The fixed ring of an actuator's output bearing is also the face that bolts to the customer's machine. Stations in mm from that face, angles from the top.

It enters a 98 recess. All screws are M4 on an 86 circle. Customers pass eight through it, every 45° from 0°, or screw eight into its front at 30° and 75° of each quarter. Ours pass through at 60° of each quarter, heads sunk, and come from behind at 15°.

Forty crossed rollers, 5 × 4.8, run on a 65 circle at station 10. Loaded from behind, they need a separate race ring, 77 outside, from station 10. A 62 × 73 × 5 lip seal sits flush in front. The gear ring bolts on at 13.5, with a 3 mm dowel at 352.5°.

Tilting moment 172 N m, worst roller 1 kN, spray outside. Quantity: 300 a year.

Only the front half of the outer race belongs here: one 45° flank, ending at station 10, where the rollers' centres lie. Behind it a 76.985 mm seat grips the race ring by 0.015 mm, enough to centre it.

A 1 kN roller on about 3.7 mm of flank gives some 2,000 MPa. The ring is therefore 42CrMo4, turned from tube, induction hardened at the raceway and ground, with plating outside.

The 86 mm circle is shared by 24 holes at 15° steps. Counterbores 4.5 mm deep sink our screw heads, leaving 9 mm of steel beneath them and 2.25 mm to the outside. The front threads are 7 mm deep and the rear ones 8.2 mm. The rear holes are blind, so the machine face stays closed there.

The seal's bore stops at a shoulder 5 mm in. A 0.5 mm chamfer leads the ring into the customer's recess.

The model, in FreeCAD:

```python
"""Outer ring."""

import math
import FreeCAD as App
import Part
from FreeCAD import Vector

LIGHT_PRESS = 0.015  # of a ring that is only centred by it, and is held by shoulders
EDGE = 0.3  # broken edge
LEAD = 0.5  # lead-in of a fit
PITCH = {3: 0.5, 4: 0.7}
CLEARANCE = {3: 3.4, 4: 4.5}
COUNTERBORE_D = {3: 6, 4: 7.5}
COUNTERBORE_DEPTH = {3: 3.3, 4: 4.5}
TAP_RUN_OUT = 3  # pitches drilled beyond a blind thread
DRILL_POINT = 118
DOWEL_D = 3
DOWEL_HOLE_DEPTH = 6.5
ROLLER_D = 5
ROLLER_PCD = 65
ROLLER_AT = 16.5
RACE_HALF = ROLLER_D / math.sqrt(2)  # half the diagonal of the square raceway; the rollers are picked by grade for a light preload
RACE_GAP = 1.2  # between the inner and the outer ring
RACE_FLANK = RACE_HALF - RACE_GAP / 2
OUTER_LAND_D = ROLLER_PCD + RACE_GAP
OUTER_APEX_D = ROLLER_PCD + 2 * RACE_HALF
RACE_D = 77
OUTPUT_SEAL_D, OUTPUT_SEAL_W = 73, 5
RING_D, RING_AT, RING_W, RING_REAR_CHAMFER = 98, 6.5, 13.5, 0.8
RING_PCD, RING_STEP = 86, 15
TIE_ANGLES = [60 + 90 * k for k in range(4)]  # the four sunk screws
MOUNT_BOLT_ANGLES = [a + s * RING_STEP for a in TIE_ANGLES for s in (-1, 2)]
MOUNT_THREAD_ANGLES = [a + s * RING_STEP for a in TIE_ANGLES for s in (-2, 1)]
UNIT_SCREW_ANGLES = [a + 3 * RING_STEP for a in TIE_ANGLES]  # from behind
RING_DOWEL_ANGLE = 352.5
MOUNT_THREAD, UNIT_THREAD = 7, 8.2
RING_RACE_Z, RING_SEAT_D = ROLLER_AT - RING_AT, RACE_D - LIGHT_PRESS
RING_OUTSIDE = [(RING_D, 0, LEAD), (RING_D, RING_W, RING_REAR_CHAMFER)]
RING_INSIDE = [(OUTPUT_SEAL_D, 0, LEAD), (OUTPUT_SEAL_D, OUTPUT_SEAL_W), (OUTER_LAND_D, OUTPUT_SEAL_W, EDGE), (OUTER_LAND_D, RING_RACE_Z - RACE_FLANK),
               (OUTER_APEX_D, RING_RACE_Z), (RING_SEAT_D, RING_RACE_Z), (RING_SEAT_D, RING_W, EDGE)]


def polar(r, angle):
    return r * math.cos(math.radians(angle)), r * math.sin(math.radians(angle))


def on_circle(pcd, angles, z=0, front=False):
    """Places on a bolt circle, looking out of a rear face or a front face."""
    turn = App.Rotation(Vector(1, 0, 0), 180 if front else 0)
    return [App.Placement(Vector(*polar(pcd / 2, a), z), turn) for a in angles]


def half_section(outside, inside):
    """The face that a turned piece is revolved from."""
    points = outside + inside[::-1]
    corners = [Vector(d / 2, 0, z) for d, z, *_ in points]
    outline = []
    for i, corner in enumerate(corners):
        if len(points[i]) == 3:
            size = points[i][2]
            for neighbour in (corners[i - 1], corners[(i + 1) % len(corners)]):
                outline.append(corner + (neighbour - corner).normalize() * size)
        else:
            outline.append(corner)
    return Part.Face(Part.makePolygon(outline + outline[:1]))


def drilled_depth(m, thread):
    return thread + TAP_RUN_OUT * PITCH[m]


def drill_hole(d, depth):
    """A blind hole with the drill's point, down from z = 0."""
    point = d / 2 / math.tan(math.radians(DRILL_POINT / 2))
    hole = Part.makeCylinder(d / 2, depth, Vector(0, 0, -depth))
    return hole.fuse(Part.makeCone(0, d / 2, point, Vector(0, 0, -depth - point)))


def tapped_hole(m, thread):
    thread_hole = Part.makeCylinder(m / 2, thread, Vector(0, 0, -thread))
    return drill_hole(m - PITCH[m], drilled_depth(m, thread)).fuse(thread_hole).removeSplitter()


def placed(shape, places):
    return [shape.transformed(place.toMatrix()) for place in places]


clearance_hole = Part.makeCylinder(CLEARANCE[4] / 2, RING_W + 2, Vector(0, 0, -RING_W - 1))
counterbore = Part.makeCylinder(COUNTERBORE_D[4] / 2, COUNTERBORE_DEPTH[4], Vector(0, 0, -COUNTERBORE_DEPTH[4]))

holes = placed(clearance_hole, on_circle(RING_PCD, MOUNT_BOLT_ANGLES, front=True))
holes += placed(clearance_hole.fuse(counterbore), on_circle(RING_PCD, TIE_ANGLES, front=True))
holes += placed(tapped_hole(4, MOUNT_THREAD), on_circle(RING_PCD, MOUNT_THREAD_ANGLES, front=True))
holes += placed(tapped_hole(4, UNIT_THREAD), on_circle(RING_PCD, UNIT_SCREW_ANGLES, RING_W))
holes += placed(drill_hole(DOWEL_D, DOWEL_HOLE_DEPTH), on_circle(RING_PCD, [RING_DOWEL_ANGLE], RING_W))

ring = half_section(RING_OUTSIDE, RING_INSIDE).revolve(Vector(0, 0, 0), Vector(0, 0, 1), 360)
for hole in holes:
    ring = ring.cut(hole)

result = ring.removeSplitter()
Part.show(result)
```
